A lathe chuck needs its front centre closed against chips and coolant, flush with its face, in a seat 135.3 mm across and 8 mm deep with four M5 threads on a 122 mm circle, 60 degrees from the jaw line. Behind the face, two opposed jaws 40 mm wide slide 2.2 mm either way from mid-stroke: they lie 8.3 mm deep out to 49 mm from the axis at the closed end, then rise through the face, and each has a lug, 23 to 33 mm from the axis at mid-stroke, 35 mm wide at its inner end and 17.4 mm at its outer end, that comes to 3.5 mm below the face and must be caught if the jaw's drive breaks, with up to 40.5 kN outward. A screwed plug, M28 x 1 with a head of 34.7 x 2 mm, must open the centre for a key; 600 a year.

The catch sets the material: 42CrMo4 plate, bought already tempered to about 30 HRC, so nothing distorts after milling. The disc is 135 mm across and 8 mm thick, which fills the seat and leaves a 0.3 mm slit over the jaws.

Two notches start 47 mm from the axis, 2 mm short of the rising part of a closed jaw. Behind, two recesses 5 mm deep run from 20 to 36 mm, so the lugs have 0.8 mm to spare at each end of their travel and 0.5 mm in front. The wall between recess and notch is 11 mm wide. It takes the lug if the drive breaks, and may bend in doing so; a test must show that it holds.

Inside corners have a radius of 4.5 mm for the cutter. The screw heads sink 5.5 mm deep and keep a 2.5 mm floor under them.

The part in OpenSCAD (millimetres):

```openscad
// Cover.

$fn = 96;

CLEAR = 0.3;  // a side, between faces that don't bear
EDGE = 0.5;  // broken edges of the rim
SCREW_ANGLES = [60, 120, 240, 300];  // cover screws, from the jaw line
WAY_W = 40;
COVER_D = 135;
PLUG_D = 35;
COVER_T = 8;
COVER_CIRCLE = 122;
COVER_SINK_D = 10;
COVER_HOLE = 5.5;
COVER_SINK_H = 5.5;
NOTCH_X = 47;
NOTCH_R = 4.5;
CATCH_X = 20;  // recesses that catch the jaws' lugs if a jaw's drive breaks
CATCH_L = 16;
CATCH_H = 5;
PLUG_M = 28;
PLUG_HEAD_H = 2;
eps = 0.01;

module disc() {
    r = COVER_D / 2;
    rotate_extrude($fn = 360)
        polygon([
            [0, -COVER_T],
            [r - EDGE, -COVER_T],
            [r, -COVER_T + EDGE],
            [r, -EDGE],
            [r - EDGE, 0],
            [0, 0]
        ]);
}

// Through hole with its counterbore sunk from z = 0
module counterbore(d, sink_d, sink_h) {
    translate([0, 0, -COVER_T - eps])
        cylinder(d = d, h = COVER_T + 2 * eps);
    translate([0, 0, -sink_h])
        cylinder(d = sink_d, h = sink_h + eps);
}

// Rounded rectangle that runs outward from x = 0
module outward_slot(l, w, r) {
    translate([0, -w / 2])
        offset(r = r) offset(delta = -r)
            square([l, w]);
}

difference() {
    disc();

    counterbore(PLUG_M, PLUG_D, PLUG_HEAD_H);

    for (a = [0, 180]) rotate(a) {
        translate([CATCH_X, 0, -COVER_T - eps])
            linear_extrude(CATCH_H + eps)
                outward_slot(CATCH_L, WAY_W + 2 * CLEAR, NOTCH_R);
        translate([NOTCH_X, 0, -COVER_T - eps])
            linear_extrude(COVER_T + 2 * eps)
                outward_slot(WAY_W, WAY_W + 2 * CLEAR, NOTCH_R);
    }

    for (a = SCREW_ANGLES)
        rotate(a) translate([COVER_CIRCLE / 2, 0, 0])
            counterbore(COVER_HOLE, COVER_SINK_D, COVER_SINK_H);
}
```
